- The wearing sleeve in which an extruder's screw picks up plastic granules. It also guides the screw's upper end.
- Datum: top face of the aluminium feed block, on the screw's vertical axis.
- Feed block: 25 mm bore, right through, with no chamfer at the top. The barrel's neck fills it from 56 mm down, with an 18 mm bore of its own.
- Drive housing above: a 30 mm recess, 3.2 mm deep, which must be centred on the screw. A turning collar starts 3.5 mm above the datum.
- Screw: 17.85 mm across, lead 16 mm. Its plain journal runs from 5 mm below to 3.5 mm above; its channel is open lower down, and its flight starts 13 mm below.
- Granules of 2 to 5 mm, some glass-filled, arrive from the front between 5 and 44 mm down.
- An M4 set screw comes from the rear, 4 mm down.
- 300 a year.

Glass-filled granules would soon wear an aluminium bore, so the feed zone gets its own hard sleeve. It is 420 stainless steel, turned, hardened and ground.

Three diameters must share one axis: the 18 mm bore, the 24.98 mm body in the feed block and the 29.98 mm flange in the drive housing. The bore is ground first, then both outsides in one setting on a mandrel through it, so the liner lines up screw, block and housing without dowels between them. The flange is 3 mm thick, which leaves 0.5 mm below the turning collar.

A grinding wheel can't leave a sharp corner where the body meets the flange, and the block's bore has no chamfer to clear a round one. A wheel radius of 0.3 mm would hold the flange about 0.2 mm off the block, and that is all the room the recess has. So a relief groove, 1.5 mm wide and 0.3 mm deep, goes round the body right under the flange, and the wheel runs out in it.

The window is 39 mm high and takes away everything more than 2 mm in front of the axis. It opens nearly the full bore and nearly two turns of the screw's flight, so large granules can drop in. Full rings remain at both ends. The upper one is 8 mm high and carries the journal.

A 1.5 mm deep dimple at the rear takes the set screw's point, which keeps the window facing forward.

CAD program (OpenSCAD, mm):

```openscad
// Liner. The hardened feed section and the screw's journal bearing. Its flange centres the drive housing; a set screw keeps its window to the front.
//
// Z is up and the front is -Y. The feed block's top face, the brief's datum, is z = 186.

$fn = 96;

LEAD_IN = 0.5;
HOUSING_Z = 186;
LINER_Z = 130.5;
LINER_D = 25;
LINER_FLANGE = [30, 3];
LINER_PLAY = 0.02;
LINER_WINDOW = [142, 181];
LINER_WINDOW_R = 1;
LINER_SCREW_Z = 182;
LINER_DIMPLE = [4.2, 1.5];
LINER_RELIEF = [1.5, 0.3];  // width and depth of the groove in which the grinding wheel runs out
BORE = 18;
THROAT_FLOOR = -2;
eps = 0.01;

module oblong(xs, ys, r) {
    offset(r) offset(delta = -r)
        translate([xs[0], ys[0]])
            square([xs[1] - xs[0], ys[1] - ys[0]]);
}

// A profile of [radius, z] turned about Z.
module liner_body() {
    body = (LINER_D - LINER_PLAY) / 2;
    rim = (LINER_FLANGE[0] - LINER_PLAY) / 2;
    top = HOUSING_Z + LINER_FLANGE[1];
    wide = LINER_RELIEF[0];
    deep = LINER_RELIEF[1];

    rotate_extrude()
        polygon([
            [BORE / 2, LINER_Z],
            [body - LEAD_IN, LINER_Z],
            [body, LINER_Z + LEAD_IN],
            [body, HOUSING_Z - wide],
            [body - deep, HOUSING_Z - wide],
            [body - deep, HOUSING_Z],
            [rim, HOUSING_Z],
            [rim, top - LEAD_IN],
            [rim - LEAD_IN, top],
            [BORE / 2, top]
        ]);
}

module window() {
    rotate([90, 0, 90])
        linear_extrude(2 * LINER_D, center = true)
            oblong([-LINER_D, THROAT_FLOOR], LINER_WINDOW, LINER_WINDOW_R);
}

module dimple() {
    translate([0, LINER_D / 2 + eps, LINER_SCREW_Z])
        rotate([90, 0, 0])
            cylinder(d = LINER_DIMPLE[0], h = LINER_DIMPLE[1] + eps);
}

difference() {
    liner_body();
    window();
    dimple();
}
```
